The column of a manual wire bonder is closed by a front cover and two doors. This is the right one. x runs right from the middle plane, y back from the cover's seam, z up from the bench.

- Continue the cover's outline (half width 107 mm at the seam, top at z 530, with a hollow for the wire spool that is 13 mm deep at the seam and runs out at y 92) round side, top and rear to y 321. A tongue of the cover, 4.5 mm inside the outline, reaches 3 mm past the seam.
- Turn on upright M4 pins at x 20, y 307. Nuts below the two bearing points end at z 236.2 and 507.2.
- Open 90° by hand, against a Ø7 screw head at x 56, y 301, z 226 to 230.
- Stay shut on a steel strike at x 89, y 25, z 354.
- Let flat work pass below at z 232.5, back to y 24; hide the hinge plate at z 230 to 233.
- Clear Ø19 posts at x 0, y 125 and 244, and a Ø13 lamp collar at y -2, z 325.
- Take an earth strap, which earths the conductive paint that screens the door inside.
- 150 a year.

At 150 a year a steel injection tool is hard to pay for, so the door is poured in polyurethane in a resin mould. Loose mould pieces free the hinge lugs. At the seam the wall is 4 mm, which leaves 0.5 mm to the cover's tongue.

The lower edge starts at z 235 and falls 24 mm to the rear. Where the work ends it is still 0.7 mm clear, and at the back it hides the hinge plate. A rim 9 mm thick and 14 mm high stiffens this free edge.

Two lugs with 4.2 mm holes turn on the pins. The lower one rests on its nut and carries the door; the upper has 1 mm of play, so they cannot jam. An arm under the hinge plate meets the stop 36 mm from the pins.

A Ø10.1 pocket, 2.5 mm deep, takes a 10 x 3 magnet. That stands out 0.5 mm, so the magnet meets the strike, not the plastic. Notches clear posts and lamp, and a small boss takes the earth screw.

The model, in build123d:

```python
"""Right door. Here the seam lies at y 107, so each y is 107 more than in the brief; x and z are the same."""

from collections import namedtuple
from functools import cache
from build123d import *

UP = (0, 0, 1)
DOWN = (0, 0, -1)
RIGHT = (1, 0, 0)
BACK = (0, 1, 0)
SIDES = (-1, 1)
HERE = Location()
CUT, KEEP = Mode.SUBTRACT, Mode.INTERSECT
Screws = namedtuple("Screws", "standard d length places frame", defaults=[HERE])  # places: under the heads, in frame


def at(x, y, z, way=UP):
    """A place whose z axis points along way."""
    return Location(Plane((x, y, z), x_dir=BACK if abs(way[0]) == 1 else RIGHT if way[0] == 0 else None, z_dir=way))


CAP_HEAD = {1.6: (3, 1.5), 2: (3.8, 1.5), 2.5: (4.5, 2), 3: (5.5, 2.5), 4: (7, 3), 5: (8.5, 4), 6: (10, 5), 8: (13, 6)}  # head, key
NUT = {1.6: (3.2, 1.3), 2: (4, 1.6), 3: (5.5, 2.4), 4: (7, 3.2), 5: (8, 4.7), 6: (10, 5.2)}  # across flats, height
COLUMN_TOP = 530
WALL = 4  # of the polyurethane covers
BEAM_TOP = 515
COVER_FRONT, SEAM_Y, COVER_BOTTOM, DOOR_BACK = 86, 107, 235, 428  # the work and its clamp pass under the covers, back to the frame
COVER_HALF, DOOR_FLARE, COVER_LEAN, COVER_CROWN = 107, 9, 0.014, 7  # the sides widen to the rear and lean in upward
DOOR_DROP = 24  # their lower edge falls to the rear
DOOR_STEP, DOOR_RIM = (360, 34, 6.5), (14, 9)  # a thicker band behind and below: y, height, wall; and a rim: height, wall
DISH_R, DISH_DEPTH, DISH_SLOPE = 325, 13, 8  # the hollow in the top, behind the spool
DOOR_EARTH, DOOR_EARTH_X = (316, 486), 98
HINGE_X = 20
HINGE_Y = 414
HINGE_Z = (231.5, 502.5)
HINGE_T = 3
HINGE_PINS = Screws("ISO4762", 4, 16, [at(side * HINGE_X, HINGE_Y, z, way) for z, way in ((HINGE_Z[0] - HINGE_T / 2, DOWN), (HINGE_Z[1] + 13.5, UP)) for side in SIDES])
PLATE_HOLE = (56, 408)  # takes the earth screw in the upper plate, the door's stop in the lower
BRACKET_HALF = 88
CATCH = (132, 354)
NECK_AT = (105, 325)
SHELF_POSTS = (232, 351)


def outline(points):
    """A face through corners (u, v) or (u, v, radius)."""
    with BuildSketch() as sketch:
        turn = sum(a[0] * b[1] - b[0] * a[1] for a, b in zip(points, [*points[1:], points[0]]))
        Polygon(*[p[:2] for p in (points if turn > 0 else points[::-1])], align=None)
        for u, v, radius in (p for p in points if len(p) == 3 and p[2] > 0):
            fillet(sketch.vertices().sort_by_distance((u, v, 0))[0], radius)
    return sketch.face()


def both_sides(half):
    """The corners of a right half, followed by their mirror images."""
    return [*half, *[(-p[0], *p[1:]) for p in half[::-1] if p[0]]]


def across(axis, value):
    """The sketch plane square to an axis: X takes (y, z), Y takes (x, z), Z takes (x, y)."""
    return {"X": Plane.YZ.offset(value), "Y": Plane.XZ.offset(-value), "Z": Plane.XY.offset(value)}[axis]


def slab(axis, start, end, points, mode=Mode.ADD):
    """Extrudes an outline along an axis."""
    extrude(across(axis, start) * outline(points), amount=end - start, dir={"X": RIGHT, "Y": BACK, "Z": UP}[axis], mode=mode)


def block(x0, x1, y0, y1, z0, z1, mode=Mode.ADD):
    with Locations(((x0 + x1) / 2, (y0 + y1) / 2, (z0 + z1) / 2)):
        Box(abs(x1 - x0), abs(y1 - y0), abs(z1 - z0), mode=mode)


def blend(axis, sections, mode=Mode.ADD, ruled=True):
    """Lofts through (place along the axis, outline)."""
    loft([across(axis, value) * outline(points) for value, points in sections], ruled=ruled, mode=mode)


def boss(places, d, start, end, mode=Mode.ADD):
    """Cylinders between two heights on the z axis of each place."""
    with Locations(*[place * Pos(0, 0, (start + end) / 2) for place in (places if isinstance(places, list) else [places])]):
        Cylinder(d / 2, abs(end - start), mode=mode)


def bore(places, d, start, end):
    boss(places, d, start, end, CUT)


def on_frame(place, way=RIGHT):
    return at(0, *place, way)


def hood_plan(z, inset):
    half = COVER_HALF - inset - (z - COVER_BOTTOM) * COVER_LEAN
    return both_sides([(58, COVER_FRONT + inset, 120 - inset), (half - 0.5, COVER_FRONT + 9 + 0.8 * inset, max(11 - inset, 2)), (half + DOOR_FLARE, DOOR_BACK - inset, 15 - inset)])


def hood(inset):
    """The body that the front cover and both doors are cut from."""
    top = COLUMN_TOP - inset
    with BuildPart() as body:
        blend("Z", [(z, hood_plan(z, inset)) for z in (200 - inset, COLUMN_TOP + 2)])
        with BuildSketch(across("Y", COVER_FRONT - 5)):
            with BuildLine():
                ThreePointArc((-120, top - COVER_CROWN), (0, top), (120, top - COVER_CROWN))
                Polyline((120, top - COVER_CROWN), (120, 550), (-120, 550), (-120, top - COVER_CROWN))
            make_face()
        extrude(amount=360, dir=BACK, mode=CUT)
        fillet([edge for edge in body.edges() if edge.center().Z > COLUMN_TOP - 20], max(7 - inset, 1))
        bore(Pos(0, SEAM_Y, COLUMN_TOP - DISH_DEPTH) * Rot(DISH_SLOPE, 0, 0) * at(0, 0, DISH_R, BACK), 2 * (DISH_R + inset), -40, 130)
    return body.part


@cache
def hood_bodies():
    return hood(0), hood(WALL)


@cache
def door_shell():
    """Hangs on two lugs; an arm under the lower hinge plate meets the stop."""
    outside, inside = hood_bodies()
    arm, face, reach = HINGE_Z[0] - HINGE_T / 2 - 0.5, HINGE_X + PLATE_HOLE[1] - HINGE_Y - CAP_HEAD[4][0] / 2, HINGE_Y + HINGE_X - PLATE_HOLE[0]

    def over_edge(y, up):
        return y, COVER_BOTTOM + up - DOOR_DROP * (y - SEAM_Y - 0.5) / (DOOR_BACK - SEAM_Y)

    def thicker(wall, start, side_view):
        with BuildPart() as band:
            slab("X", start, 130, [(SEAM_Y + 8, 190), (DOOR_BACK, 190), *side_view])
            blend("Z", [(z, hood_plan(z, wall)) for z in (180, COLUMN_TOP)], CUT)
        return band.part

    (step_y, step_up, step_wall), (rim_up, rim_wall) = DOOR_STEP, DOOR_RIM
    with BuildPart() as room:
        add(inside)
        add(thicker(step_wall, COVER_HALF - 9, [(DOOR_BACK, 505), (step_y, 505), (*over_edge(step_y, step_up), 12), over_edge(SEAM_Y + 8, step_up)]), mode=CUT)
        add(thicker(rim_wall, HINGE_X + 14, [over_edge(DOOR_BACK, rim_up), over_edge(SEAM_Y + 8, rim_up)]), mode=CUT)
        for z, play in zip(HINGE_Z, (0, 1)):  # the lower lug carries the door
            slab("Z", z + HINGE_T / 2 + NUT[4][1] + play, z + 13, [(HINGE_X - 6, HINGE_Y - 6, 6), (HINGE_X + 6, HINGE_Y - 6, 6), (HINGE_X + 12, DOOR_BACK), (HINGE_X - 12, DOOR_BACK)], CUT)
        slab("Z", arm - 9, arm, [(2, reach - 4, 1), (face, reach - 4, 1), (face, reach + 4), (HINGE_X + 8, HINGE_Y - 8, 10), (HINGE_X + 75, DOOR_BACK), (5, DOOR_BACK), (5, 400)], CUT)
        boss(on_frame(CATCH), 16, BRACKET_HALF + 1.5, 120, CUT)
        boss(on_frame(DOOR_EARTH), 10, DOOR_EARTH_X, 120, CUT)
    with BuildPart() as door:
        add(outside)
        add(room.part, mode=CUT)
        slab("X", 0.5, 130, [over_edge(SEAM_Y + 0.5, 0), over_edge(DOOR_BACK + 2, 0), (DOOR_BACK + 2, 540), (SEAM_Y + 0.5, 540)], KEEP)
        block(0, 1.5, 399, DOOR_BACK, 200, 540, CUT)
        block(0, 30, 399, DOOR_BACK, BEAM_TOP + 1, 540, CUT)
        for y in SHELF_POSTS:
            slab("Z", BEAM_TOP, 540, [(-1, y - 14), (11, y - 11, 9), (11, y + 10.5, 9), (-1, y + 10.5)], CUT)
        bore(Pos(HINGE_X, HINGE_Y), HINGE_PINS.d + 0.2, HINGE_Z[0], COLUMN_TOP)
        bore(Pos(HINGE_X, HINGE_Y), CAP_HEAD[HINGE_PINS.d][0] + 0.3, 200, HINGE_Z[0])
        bore(on_frame(CATCH), 10.1, BRACKET_HALF, BRACKET_HALF + 4)
        bore(on_frame(DOOR_EARTH), 2.3, DOOR_EARTH_X, DOOR_EARTH_X + 7)
    return door.part


with BuildPart() as door:
    add(door_shell())
    bore(on_frame(NECK_AT), 15, 95, 115)

result = door.part
```
